- Holds two mast uprights parallel, about halfway up.
- The uprights are steel tubes 30 mm wide and 40 mm deep, with 136 mm between their inner walls. Datum: their front faces, measuring backward.
- A moving stage passes 11 mm in front of the datum.
- A cable chain 20 mm wide hangs between stage and frame, centred 12 mm to the right of the middle. When the stage is down, the chain's fixed strand reaches down to this part, and takes up the first 10 mm behind the datum. It may lie against this part.
- A 4 mm wire rope runs up behind this part, centred 35 mm behind the datum and 36 mm to the right of the middle. It must never touch.
- Load: mortar piled at one end of the machine's trough twists the frame with 140 N m. Nine cross members share it; allow 20 N m here, in the plane of the frame.
- Welded frame, used in dust and wet mortar; hands reach in.
- One per mast, 200 a year.

Between the stage in front and the rope behind there is little depth, so the tie is a flat bar standing on edge across the frame, not a tube. It is 8 mm thick. Set 10 mm behind the uprights' front faces, it just backs the cable chain, and leaves 15 mm to the rope.

Its length is the gap itself, 136 mm, so it butts against both inner walls and can be welded along its full height. That height, 46 mm, gives the joint its stiffness against racking: 20 N m on 8 × 46 mm is 7 MPa.

It has no holes and no bends. S235 is laser cut to size and welds readily to the tubes. At this length it fits the tumbler, which takes the sharp edges off before welding. It is then powder coated with the frame.

The model, in build123d:

```python
"""Cross tie, drawn lying flat: y points up the mast, and z = 0 is the front face, 10 mm behind the uprights' front faces."""

from functools import cache
from math import radians, sin, tan
from build123d import *

FRAME_X = 83
UPRIGHT_W = 30
FRAME_IN = FRAME_X - UPRIGHT_W / 2
TIE_T = 8
TIE_H = 46


def profile(corners, plane=Plane.XY):
    """A sketch through corners (u, v) or (u, v, radius)."""
    points, runs = [Vector(c[:2]) for c in corners], []
    for k, (corner, p) in enumerate(zip(corners, points)):
        a, b = (points[k - 1] - p).normalized(), (points[(k + 1) % len(points)] - p).normalized()
        r, half = corner[2] if len(corner) > 2 else 0, radians(a.get_angle(b)) / 2
        runs.append((p + a * r / tan(half), p + (a + b).normalized() * (r / sin(half) - r), p + b * r / tan(half)) if r else (p, p, p))
    with BuildSketch(plane) as sketch:
        with BuildLine():
            for before, run in zip(runs[-1:] + runs, runs):
                if (before[2] - run[0]).length > 1e-6:
                    Line(before[2], run[0])
                if (run[0] - run[2]).length > 1e-6:
                    ThreePointArc(*run)
        make_face()
    return sketch.sketch


def rectangle(w, h, r=0, centre=(0, 0)):
    u, v = centre
    return [(u - w / 2, v - h / 2, r), (u + w / 2, v - h / 2, r), (u + w / 2, v + h / 2, r), (u - w / 2, v + h / 2, r)]


def pad(corners, amount, plane=Plane.XY, mode=Mode.ADD):
    """Extrudes an outline along its plane's normal."""
    extrude(profile(corners, plane), amount=amount, dir=plane.z_dir, mode=mode)


@cache
def make_cross_tie():
    with BuildPart() as part:
        pad(rectangle(2 * FRAME_IN, TIE_H), TIE_T, Plane.XY.offset(-TIE_T))
    return part.part


result = make_cross_tie()
```
